An ankle drive's strain wave gear must hand its torque to a crank through a crossed roller bearing. Design the piece between them; 20 a year.

Distances run inward from the face the crank bears on, in mm.
- Crank: pilot bore 40, twelve M4 screws on 52 that reach 4 deep, two 4 mm dowels on 52.
- Bearing 40 x 65 x 10, from 5 to 15. The lip in front of its outer ring has a bore of 60.
- Behind it a 2 mm washer, then the gear cup's boss: bore 20, 3 thick, from 17, under a 5 mm clamp. Eight M6 x 16 on 30 and two 4 mm dowels on 34 hold the stack.
- Encoder flange 37 across, seated at 1.5, with an 18 x 8 spigot and four M3 on 26. Its 14 mm tube runs through to the rear.
- Peak torque 229 N m; the crank's rod pulls 4.0 kN, 2.5 ahead of the face.

The crank's screws get only 4 mm of thread, one diameter. Steel holds the full preload of 5.6 kN there with plenty in hand, so the hub is quenched and tempered 42CrMo4, turned, drilled and ground on the journal.

Friction carries the peak torque: twelve M4 on 52 mm give 12 x 5.6 kN x 0.15 x 0.026 m = 262 N m against 229. The rod's pull comes on top: the worst screw's share is then 229 / (12 x 0.026) + 4000 / 12 = 1067 N, against 5600 x 0.15 = 840 N. So at the peak the crank can shift by the 0.02 mm of air round its pilot, which then takes the rest of the pull and leaves the torque to friction. That is thin for a stumble, so two dowels at each end catch a slip.

The flange is 59 mm across and 4.5 thick. It turns inside the bearing's lip with 0.5 mm of air all round, which brings the crank close to the rollers. A 46 mm collar behind it bears on the inner ring alone. Rings can be nearly 0.1 mm narrower than their nominal 10: on a journal of 10 mm the washer would then land on the hub and leave the ring loose by as much. So each hub is turned with 0.1 mm to spare at its rear face, which is cut back to the measured ring before the dowels go in, until that stands 0.02 mm proud. Hub and ring then stay together. The journal is drawn 9.98 mm long, to suit a ring of full width.

At the rear a 20 mm spigot centres washer, cup and clamp together. At the front the pilot is a thin ring, recessed inside for the encoder flange. A 15 mm bore lets the tube through.

The part in CadQuery (millimetres):

```python
"""Small hub. The crank bears on the face at z = -36.5, and z runs inward from there."""

import math
import cadquery as cq

LEAD_IN = 0.5                                   # chamfer at every seat, pilot and shaft end
PILOT_PLAY = 0.04
PRESS = 0.02
PITCH = {3: 0.5, 4: 0.7, 5: 0.8, 6: 1, 8: 1.25}
CSG_25 = dict(length=34, boss_t=3, bore=20, boss_pcd=30, boss_screw=6)
BOSS_COUNT = 8
SMALL_OUTPUT = dict(bore=40, width=10, collar=46, rim=59, clamp_t=5, screw_l=16)
HUB_WASHER_T = 2
RING_PROUD = 0.02                               # inner ring past the hub's rear face, which is cut back to each measured ring; drawn for a full 10 mm
AIR, RUN_OUT = 0.5, 1.6                         # between faces that must not touch; pitches of thread past a screw or nut
SMALL = dict(seat=14.5, output=36.5, tube=35, pilot=40, out_pcd=52, out_count=12)
PILOT_H = 3
OUT_FLANGE_T = 4.5
GEAR_PLAY, RIM_PLAY = 0.01, 0.2                 # at the seats that centre a gear, and at the rims that don't
# each a pair, pressed half into a small hub or carrier
OUTPUT_DOWELS = dict(d=4, length=8, pcd=SMALL["out_pcd"], angle=105)
CUP_DOWELS = dict(d=4, length=10, pcd=34, angle=90)
SHAFT_BORE = 15
TUBE_FLANGE_D = 37
TUBE_HUB_D = 18
TUBE_HUB_L = 8
TUBE_PCD = 26
RING_THREAD = 6.5


def polar(r, angle):
    return r * math.cos(math.radians(angle)), r * math.sin(math.radians(angle))


def circle_of(pcd, count, start=0):
    return [polar(pcd / 2, start + 360 * k / count) for k in range(count)]


def dowel_points(pair, turn=0):
    return [polar(pair["pcd"] / 2, turn + s * pair["angle"]) for s in (-1, 1)]


def dowel_depth(pair):
    return pair["length"] / 2 + 1


def plain(points, z, d, depth):
    """Holes from z, upward or, with a negative depth, downward."""
    return cq.Workplane("XY", origin=(0, 0, z)).pushPoints(points).circle(d / 2).extrude(depth)


def tapped(points, z, d, depth):
    """A blind thread, with three pitches of core hole under it."""
    core, floor = d - PITCH[d], depth + math.copysign(3 * PITCH[d], depth)
    return plain(points, z, d, depth).union(plain(points, z, core, floor))


cup_face = SMALL["seat"] - CSG_25["length"]
bearing_rear = cup_face - HUB_WASHER_T
front = bearing_rear - SMALL_OUTPUT["width"]
face, rear = -SMALL["output"], bearing_rear - RING_PROUD
back, end = face + OUT_FLANGE_T, face - PILOT_H
tube_face = -SMALL["tube"]
step = tube_face + TUBE_HUB_L + AIR
boss_head = cup_face + CSG_25["boss_t"] + SMALL_OUTPUT["clamp_t"]  # where the heads of the cup's screws bear
boss_thread = rear - boss_head + SMALL_OUTPUT["screw_l"] + RUN_OUT * PITCH[CSG_25["boss_screw"]]
top = boss_head - SMALL_OUTPUT["clamp_t"] / 2

tube_hub_r = TUBE_HUB_D / 2
recess_r = TUBE_FLANGE_D / 2 + RIM_PLAY
pilot_r = (SMALL["pilot"] - PILOT_PLAY) / 2
rim_r = SMALL_OUTPUT["rim"] / 2
collar_r = SMALL_OUTPUT["collar"] / 2
journal_r = (SMALL_OUTPUT["bore"] + 0.01) / 2                      # k5, ground
spigot_r = (CSG_25["bore"] - GEAR_PLAY) / 2                        # centres washer, cup and clamp

hub = (
    cq.Workplane("XZ")
    .polyline([
        (tube_hub_r, tube_face + LEAD_IN),
        (tube_hub_r + LEAD_IN, tube_face),
        (recess_r, tube_face),
        (recess_r, end),
        (pilot_r - LEAD_IN, end),
        (pilot_r, end + LEAD_IN),
        (pilot_r, face),
        (rim_r - 0.3, face),
        (rim_r, face + 0.3),
        (rim_r, back),
        (collar_r, back),
        (collar_r, front),
        (journal_r, front),
        (journal_r, rear - LEAD_IN),
        (journal_r - LEAD_IN, rear),
        (spigot_r, rear),
        (spigot_r, top - LEAD_IN),
        (spigot_r - LEAD_IN, top),
        (SHAFT_BORE / 2, top),
        (SHAFT_BORE / 2, step),
        (tube_hub_r, step),
    ])
    .close()
    .revolve(360, (0, 0), (0, 1))
)

hub = (
    hub
    .cut(plain(circle_of(SMALL["out_pcd"], SMALL["out_count"]), face, 4, OUT_FLANGE_T))
    .cut(tapped(circle_of(TUBE_PCD, 4), tube_face, 3, RING_THREAD))
    .cut(tapped(circle_of(CSG_25["boss_pcd"], BOSS_COUNT, 180 / BOSS_COUNT), rear, CSG_25["boss_screw"], -boss_thread))
    .cut(plain(dowel_points(OUTPUT_DOWELS), face, OUTPUT_DOWELS["d"] - PRESS, dowel_depth(OUTPUT_DOWELS)))
    .cut(plain(dowel_points(CUP_DOWELS, 45), rear, CUP_DOWELS["d"] - PRESS, -dowel_depth(CUP_DOWELS)))
)

result = hub
```
